- Upper skin of a small camera drone. Datum: camera tilt axis at mid-width; y to the tail, z up. Millimetres.
- Sits on the hull's rim: z = 30 at y = 0, falling 0.155 per mm to 14.5 at y = 100, then level to y = 121. Hull half width 27.2 less 0.02 y.
- On each side, as far back as y = 37, the rim widens into the underside of a camera pod, out to x = ±35.7. A separate cap closes each pod's front. It meets this part in an upright plane through (±13.5, -0.2), which runs outward and 7° toward the tail.
- Held from below by 1.4 mm screws at (±22.2, 40, 23.3) and (±21.6, 114, 14).
- Upper bearing of each rear arm: axis (±31.6, 105), 5.6 bore in an arm whose top is at z = 14. A 10 N push on a rotor puts about 60 N sideways here. Three 0.9 wires and a flat lead pass up this axis into the hull.
- Openings: rear cameras, Ø11 at (±27.1, 27.6, 34); a 7 mm key at (0, 111); four 1.5 mm light pipes at y = 103, x = ±1.5 and ±4.5; USB-C and card at the tail, x = -8 and 8, on a board whose top is at z = 16; an air outlet each side.
- A satellite antenna lies beneath.
- Outdoors, 0 to 40 °C. 500,000 a year.

The antenna rules out metal, and the many openings suit one moulding. I use PC-ABS with a 1.05 mm wall, drawn straight up from the rim. Inside the camera pods the walls run straight down past the rim, so that the core comes out without a slide. The port notches widen toward the rim by 4°, where the mould's halves shut on each other.

Four bosses, 3.2 mm across at the tip, take the screws in 1.15 mm pilots 3.6 mm deep.

Each rear arm turns on a journal moulded under a side ear: 5.4 mm outside, to run in the 5.6 bore, and entering it by 1 mm. It is hollow, 3.6 mm, and open over 120° toward the hull, which lets the leads turn in. About 8.5 mm² of section is left, so 60 N shears it at 7 MPa. Bending is far worse: the journal's post hangs from the ear's roof, and the load acts about 6 mm below that, which makes 370 N mm. Half of it on each side, over some 12 mm of width, would bend a bare 1.05 mm roof at about 85 MPa, and PC-ABS yields near 55: the ear would fail the 10 N push by half. So four ribs tie the post to the ear's walls, one forward, one back and two outward, from the roof down to z = 14.8, clear of the leads' gap and of the arm below. They are 0.9 mm thick at their edge, the least that the shop moulds. A rib and the roof over it are some 5.5 mm deep, with a section modulus of about 6.5 mm³, so half the moment bends them at about 28 MPa. The ribs of both ears add 0.2 g, and may show as faint sink marks on the roof.

The key's hole has 0.3 mm of play. The light-pipe holes are 0.3 mm longer along their row, where the pitch of two mouldings scatters.

The model, in CadQuery:

```python
"""Top shell."""

import math
import cadquery as cq

WALL = 0.9
SHELL_WALL = 1.05
DRAFT, SHUT_OFF = 0.75, 4  # of walls, and of the edges of openings where a mould's halves meet
PILOT = 1.15
BOSS = 3.2
HULL_HALF, HULL_TAPER, WAIST = 27.2, 0.02, 3.7  # half width at y = 0, its loss per mm, height of the widest line
TAIL = 121
SEAM_NOSE, SEAM_FALL, SEAM_TAIL = 30, 0.155, 14.5  # the top shell's rim
TOP_ROWS = [(0.5, 33.5, 14, 32), (1.5, 35, 14, 33), (4.5, 36.1, 14, 33.5), (12, 36.6, 14.5, 33), (28, 36.6, 16.5, 31), (50, 35.8, 17, 28), (75, 34, 16.5, 24.5), (92, 31.8, 16, 22), (104, 29, 15.5, 20.6), (114, 25.4, 15.5, 19.5), (119.5, 22.9, 15.5, 18.3), (TAIL, 21.4, 15.2, 17.2)]
POD_ROWS = [(-9.5, 15, 26, 36.8, 26, 24, 35, 28), (-8.5, 13.8, 29.5, 38.6, 24.8, 26, 35.2, 27.8), (-5, 13, 33.8, 40.8, 23.5, 28.5, 35.4, 27.5), (0, 12, 35.5, 41.8, 22.5, 29, 35.6, 27.2), (8, 11.5, 35.7, 42, 21, 28.5, 35, 27), (18, 12, 34.5, 41.3, 19.5, 27.5, 34.8, 25), (26, 13, 32.4, 39.8, 18.5, 26.5, 34.5, 24), (32, 14, 29.3, 37, 18.5, 24.5, 33.5, 24), (37, 15, 25.4, 32.5, 19.5, 22, 30.5, 24)]
BLEND_ROWS = [(3.5, 12.8, 35.1, 1, 0.05, 0.4), (6, 13.3, 35.5, 3, 0.1, 1.3), (10, 14.1, 35.7, 4.5, 0.2, 1.9), (22, 15.8, 35.7, 4.5, 0.25, 2), (26, 16.6, 35.7, 4, 0.2, 1.6), (29, 17.4, 35.2, 2.5, 0.6, 1.1), (32.5, 18.6, 34.3, 0.8, 0.5, 0.3)]
CAP_SEAM_AT, CAP_SEAM_TURN = (13.5, -0.2), 7  # the pod caps' seam in plan
EAR_ROWS = [(17, 78, 119.5, 22.4), (26, 87, 119, 22), (33, 94, 116.5, 20.7), (37, 99, 113.5, 19.3), (38.2, 102, 111, 17.5)]
OUTLET = [(15.6, 104, 2), (19.5, 111, 2), (25.7, 110.4, 1.6), (25.7, 94, 2.5), (21, 80.5, 2), (16.2, 84, 5)]
TOP_SCREWS = [(22.2, 40), (21.6, 114)]
KEY_AT = (0, 111)
KEY_D = 7
LEVEL_LAMPS, PIPE_D, PIPE_SLACK = [(x, 103) for x in (-4.5, -1.5, 1.5, 4.5)], 1.5, 0.3  # show the charge
USB_AT, CARD_AT = (-8, TAIL - 0.2), (8, 118.9)  # their mouths
NOTCH_WIDTHS, NOTCH_TOP = (9.4, 14), 3.4  # the top shell's notches for the two, and their height over the board
FRONT_EYE, FRONT_EYE_AIM = (30.4, -5.6, 32.4), (42, 8)  # centre; turned outward from ahead, raised
REAR_EYE, REAR_EYE_AIM = (27.1, 27.6, 34), (125, 33)
EYE_D = 11
BOARD = 0.8
MAIN_Z = 15.2
REAR_HINGE = (31.6, 105, 9)
REAR_ROOT_HALF = 5
JOURNAL_D, JOURNAL_BORE, JOURNAL_GAP = 5.4, 3.6, (120, 200)  # the top shell's journal is hollow, and open toward the hull for the leads: angle, its middle
JOURNAL_RIBS = (-80, -20, 40, 100)  # angles of the ribs that tie the journal's post to the ear's walls, clear of the leads
CAP_SEAM = cq.Location((*CAP_SEAM_AT, 0), (0, 0, 1), CAP_SEAM_TURN)
PLAN, SIDE, FACING = cq.Plane.named("XY"), cq.Plane.named("YZ"), cq.Plane.named("XZ")  # sketches in (x, y), in (y, z) and in (x, z)


def aimed(at, aim):
    return cq.Location(at, (0, 0, 1), aim[0]) * cq.Location((0, 0, 0), (1, 0, 0), 90 - aim[1])


EYES = [aimed(FRONT_EYE, FRONT_EYE_AIM), aimed(REAR_EYE, REAR_EYE_AIM)]


def slope(degrees):
    return math.tan(math.radians(degrees))


def flank(y, z):
    """Half width of the hull."""
    return HULL_HALF - HULL_TAPER * y - slope(DRAFT) * abs(z - WAIST)


def seam(y):
    return max(SEAM_NOSE - SEAM_FALL * y, SEAM_TAIL)


def fitted(corners):
    """Each corner's point, the ways to its neighbours, and its radius, made smaller where a side is too short for it."""
    points, count = [cq.Vector(c[0], c[1]) for c in corners], len(corners)
    ways = [((points[k - 1] - p).normalized(), (points[(k + 1) % count] - p).normalized()) for k, p in enumerate(points)]
    tangents = [math.tan(u.getAngle(v) / 2) for u, v in ways]
    backs = [(c[2] if len(c) > 2 else 0) / t for c, t in zip(corners, tangents)]
    shares = [min(1, 0.94 * (points[(k + 1) % count] - points[k]).Length / (backs[k] + backs[(k + 1) % count] + 1e-9)) for k in range(count)]
    return [(p, u, v, b * t * min(shares[k - 1], shares[k]), t) for k, (p, (u, v), b, t) in enumerate(zip(points, ways, backs, tangents))]


def outline(corners, place):
    """A closed wire of lines and arcs."""
    edges, ends, at = [], [], lambda p: place(p.x, p.y)
    for p, u, v, radius, tangent in fitted(corners):
        a, b = p + u * (radius / tangent), p + v * (radius / tangent)
        ends.append((a, p + (u + v).normalized() * (radius * (math.hypot(1, 1 / tangent) - 1)) if radius else None, b))
    for k, (a, middle, b) in enumerate(ends):
        if middle is not None:
            edges.append(cq.Edge.makeThreePointArc(at(a), at(middle), at(b)))
        edges.append(cq.Edge.makeLine(at(b), at(ends[(k + 1) % len(ends)][0])))
    return cq.Wire.assembleEdges(edges)


def normals(corners):
    """The outward normal of the side that starts at each corner."""
    sides = list(zip(corners, corners[1:] + corners[:1]))
    hand = math.copysign(1, sum(a[0] * b[1] - a[1] * b[0] for a, b in sides))
    return [cq.Vector(b[1] - a[1], a[0] - b[0]).normalized() * hand for a, b in sides]


def inset(corners, gaps):
    """The outline with each side moved inward."""
    gaps = gaps if isinstance(gaps, list) else [gaps] * len(corners)
    out, ns = [], normals(corners)
    for k, (p, _, _, radius, _) in enumerate(fitted(corners)):
        m, n, g, h = ns[k - 1], ns[k], gaps[k - 1], gaps[k]
        turn = m.x * n.y - m.y * n.x
        side = cq.Vector(*corners[k][:2]) - cq.Vector(*corners[k - 1][:2])
        out.append((p.x - (g * n.y - h * m.y) / turn, p.y - (h * m.x - g * n.x) / turn, radius and max(radius - math.copysign(1, side.dot(n)) * (g + h) / 2, 0.2)))
    return out


def symmetric(half):
    return half + [(-c[0], *c[1:]) for c in half[::-1] if c[0]]


def sketch(corners, height=0, plane=PLAN):
    return outline(corners, lambda a, b: plane.toWorldCoords((a, b, height)))


def stack(layers, plane=PLAN):
    """A body with straight sides through (height, corners) layers."""
    return cq.Solid.makeLoft([sketch(corners, height, plane) for height, corners in layers], True)


def prism(corners, start, end, draft=0, plane=PLAN):
    """An extrusion that narrows from start to end by its draft."""
    if draft:
        return stack([(start, corners), (end, inset(corners, abs(end - start) * slope(draft)))], plane)
    return cq.Solid.extrudeLinear(sketch(corners, start, plane), [], plane.zDir * (end - start))


def block(x0, x1, y0, y1, z0, z1):
    return cq.Solid.makeBox(x1 - x0, y1 - y0, z1 - z0, cq.Vector(x0, y0, z0))


def profile(corners):
    """Half of a round piece's section, in (radius, z)."""
    return cq.Workplane("XZ").polyline(corners).close()


def turned(corners, angle=360, middle=0):
    start = middle - angle / 2 if angle < 360 else 0
    return profile(corners).revolve(angle, (0, 0, 0), (0, 1, 0)).rotate((0, 0, 0), (0, 0, 1), start).val()


def peg(x, y, start, end, d, draft=0):
    """A pin along z, d across at its end and thicker toward its start."""
    return turned([(0, start), (d / 2 + abs(end - start) * slope(draft), start), (d / 2, end), (0, end)]).moved(cq.Location((x, y, 0)))


def pilot(x, y, mouth, floor):
    """The hole for a thread-forming screw, with its lead-in."""
    down = math.copysign(1, floor - mouth)
    return turned([(0, mouth - down), (PILOT / 2 + 0.2, mouth - down), (PILOT / 2 + 0.2, mouth), (PILOT / 2, mouth + 0.3 * down), (PILOT / 2, floor), (0, floor)]).moved(cq.Location((x, y, 0)))


def both(*solids):
    return [s for solid in solids for s in (solid, solid.mirror("YZ"))]


def bodies(*solids):
    return cq.Workplane("XY").newObject(solids)


def between(rows, station):
    """The row at that station, on curves that pass through the given rows and never overshoot them."""
    k = min(max(sum(r[0] <= station for r in rows) - 1, 0), len(rows) - 2)
    rate = lambda i, j: (rows[i + 1][j] - rows[i][j]) / (rows[i + 1][0] - rows[i][0])
    eased = lambda p, q: 2 * p * q / (p + q) if p * q > 0 else 0
    lean = lambda i, j: eased(rate(max(i - 1, 0), j), rate(min(i, len(rows) - 2), j))
    h = rows[k + 1][0] - rows[k][0]
    t = (station - rows[k][0]) / h
    return (station, *((1 + 2 * t) * (1 - t) ** 2 * rows[k][j] + t * (1 - t) ** 2 * h * lean(k, j) + t * t * (3 - 2 * t) * rows[k + 1][j] + t * t * (t - 1) * h * lean(k + 1, j) for j in range(1, len(rows[0]))))


def flow(rows, section, axis, wall=0.0, count=16):
    """A smooth body along axis "x" or "y" through the section of each row; with wall, the room inside it."""
    first, last = rows[0][0], rows[-1][0]
    start, end = first + wall, last - wall
    at = lambda s: section(*between(rows, min(max(s, first), last)))

    def inside(s):
        corners = at(s)
        near = [(at(s + wall * f), wall * math.sqrt(1 - f * f)) for f in (-0.9, -0.7, -0.4, 0, 0.4, 0.7, 0.9)]
        reach = lambda c, k, n: (cq.Vector(*c[k][:2]) + cq.Vector(*c[(k + 1) % len(c)][:2])).dot(n) / 2
        return inset(corners, [max(reach(corners, k, n) - reach(c, k, n) + rest for c, rest in near) for k, n in enumerate(normals(corners))])

    fine = [start + (end - start) * k / 240 for k in range(241)]
    shapes = [at(s) for s in fine]
    run = [0]
    for a, b in zip(shapes, shapes[1:]):
        run.append(run[-1] + math.hypot(fine[1] - fine[0], max(math.dist(p[:2], q[:2]) for p, q in zip(a, b))))
    paced = list(zip(run, fine))
    stations = [between(paced, run[-1] * k / (count - 1))[1] for k in range(count)]
    place = lambda s: (lambda a, b: cq.Vector(s, a, b)) if axis == "x" else (lambda a, b: cq.Vector(a, s, b))
    return cq.Solid.makeLoft([outline(inside(s) if wall else at(s), place(s)) for s in stations])


def top_section(y, crown, half, shoulder):
    low = seam(y) - 4
    return symmetric([(flank(y, low), low), (flank(y, shoulder), shoulder, 3), (half, crown - 0.7, 2.4), (0, crown, 90)])


def pod_section(y, inner, outer, top, bottom, ridge, inner_top, inner_bottom, drop=0):
    low = seam(y) - 2.6
    return [(inner, inner_bottom, 3), (ridge - 2.5, bottom - 2 * drop, 8), (outer + 0.1, low - drop, 5), (outer - 0.3, low + 0.62 * (top - low), 8), (ridge, top, 7), (inner + 0.4, inner_top, 3)]


def blend_section(y, x, z, half, inward, outward):
    return [(x - half, z + inward), (x, z, 40), (x + half, z + outward), (x + half, z + outward - 0.3), (x, z - 0.3), (x - half, z + inward - 0.3)]


def ear_section(x, front, back, top):
    return [(front, SEAM_TAIL - 3), (back, SEAM_TAIL - 3), (back - 0.5, top, 2.2), (front + 0.5, max(top - 0.7, SEAM_TAIL + 2.6), 1.8)]


def top_skin(wall=0.0):
    return flow(TOP_ROWS, top_section, "y", wall, count=30)


def pod_skin(wall=0.0, drop=0):
    """The right pod, with a facet for each fisheye; with drop, its side runs straight down past the rim."""
    pod = flow(POD_ROWS, lambda *row: pod_section(*row, drop=drop), "y", wall, count=20)
    return pod.cut(*(block(-15, 15, -15, 15, -0.5 - wall, 9).moved(eye) for eye in EYES))


def ear_skin(wall=0.0):
    return flow(EAR_ROWS, ear_section, "x", wall, count=10)


def below_seam(reach=70):
    """All that lies under the top shell's rim."""
    knee = (SEAM_NOSE - SEAM_TAIL) / SEAM_FALL
    return prism([(-reach, seam(-reach)), (knee, SEAM_TAIL), (TAIL + reach, SEAM_TAIL), (TAIL + reach, -reach), (-reach, -reach)], -reach, reach, plane=SIDE)


def ahead_of_cap_seam():
    return block(-6, 40, -30, 0, 15, 50).moved(CAP_SEAM)


def eye_opening(eye, direction, gap):
    """The way that a fisheye's rim takes through a shell which comes on along that direction."""
    way = cq.Vector(*direction)
    rim = cq.Wire.makeCircle(EYE_D / 2 + gap, cq.Vector(0, 0, -0.5), cq.Vector(0, 0, 1)).moved(eye)
    return cq.Solid.extrudeLinear(rim.moved(cq.Location(way * -2.1)), [], way * 9)


def port_notches():
    """For USB-C (8.4 x 2.6 mouth) and the microSD card (11 x 1, with room for a fingernail); they widen toward the rim."""
    top, flare = MAIN_Z + BOARD + NOTCH_TOP, 9 * slope(SHUT_OFF)
    return [prism(symmetric([(width / 2 + flare, top - 9), (width / 2, top, 1.4)]), -TAIL - 2, -TAIL + 1.6, plane=FACING).moved(cq.Location((x, 0, 0))) for (x, _), width in zip((USB_AT, CARD_AT), NOTCH_WIDTHS)]


def lamp_slots():
    """Close across the row of light pipes, and slack along it, where the two mouldings' pitches scatter."""
    width = PIPE_D + 0.1
    return cq.Workplane("XY", origin=(0, 0, 22)).pushPoints(LEVEL_LAMPS).slot2D(width + PIPE_SLACK, width).extrude(13).solids().vals()


def top_openings():
    """Outlets, rear fisheyes, level lamps, power key and ports."""
    return [*both(prism(OUTLET, SEAM_TAIL + 2, 40), eye_opening(EYES[1], (0, 0, 1), 0.85)), *lamp_slots(), peg(*KEY_AT, 22, 35, KEY_D + 0.3), *port_notches()]


def tail_draft(gap=0.0):
    """What lies behind the top shell's leaning tail face."""
    return prism([(TAIL - gap - slope(DRAFT) * (z - WAIST), z) for z in (WAIST, 40)] + [(TAIL + 5, 40), (TAIL + 5, WAIST)], -40, 40, plane=SIDE)


def top_screw_z(y):
    return seam(y) - 0.5


shell = (
    cq.Workplane(obj=top_skin())
    .union(bodies(*both(pod_skin(), ear_skin())))
    .union(bodies(*both(flow(BLEND_ROWS, blend_section, "y", count=12))))
    .cut(bodies(top_skin(SHELL_WALL).cut(tail_draft(SHELL_WALL + 0.05)), tail_draft()))
    .cut(bodies(*both(pod_skin(SHELL_WALL, 1.5))))
    .cut(bodies(*both(ear_skin(SHELL_WALL))))
    .cut(bodies(below_seam(), *both(ahead_of_cap_seam())))
)

top_core, ear_core = top_skin(WALL / 2), ear_skin(WALL / 2)  # bosses and ribs end inside the walls
for x, y in TOP_SCREWS:
    boss = peg(x, y, 40, top_screw_z(y), BOSS, 0.5)
    shell = shell.union(bodies(*both(boss.intersect(top_core))))
    if y > EAR_ROWS[0][1]:
        shell = shell.union(bodies(*both(boss.intersect(ear_core))))
    shell = shell.cut(bodies(*both(pilot(x, y, top_screw_z(y), top_screw_z(y) + 3.6))))

x, y, z = REAR_HINGE  # upper journal of each rear arm
top = z + REAR_ROOT_HALF + 0.3
r, bore, (gap, middle) = JOURNAL_D / 2, JOURNAL_BORE / 2, JOURNAL_GAP
section = [(bore + 0.3, top - 1.3), (r - 0.2, top - 1.3), (r, top - 1.1), (r, top), (r + 0.5, top), (r + 0.6, top + 8), (bore - 0.1, top + 8), (bore, top - 1)]
journal = turned(section, 360 - gap, middle + 180).moved(cq.Location((x, y, 0)))
shell = shell.union(bodies(*both(journal.intersect(ear_core))))
ribs = [prism([(r, -WALL / 2), (16, -WALL / 2), (16, WALL / 2), (r, WALL / 2)], top + 0.5, top + 8, -0.5).moved(cq.Location((x, y, 0), (0, 0, 1), a)) for a in JOURNAL_RIBS]
shell = shell.union(bodies(*both(*(rib.intersect(ear_core) for rib in ribs))))  # without them the roof alone would take the journal's bending
shell = shell.cut(bodies(*top_openings()))

result = shell
```
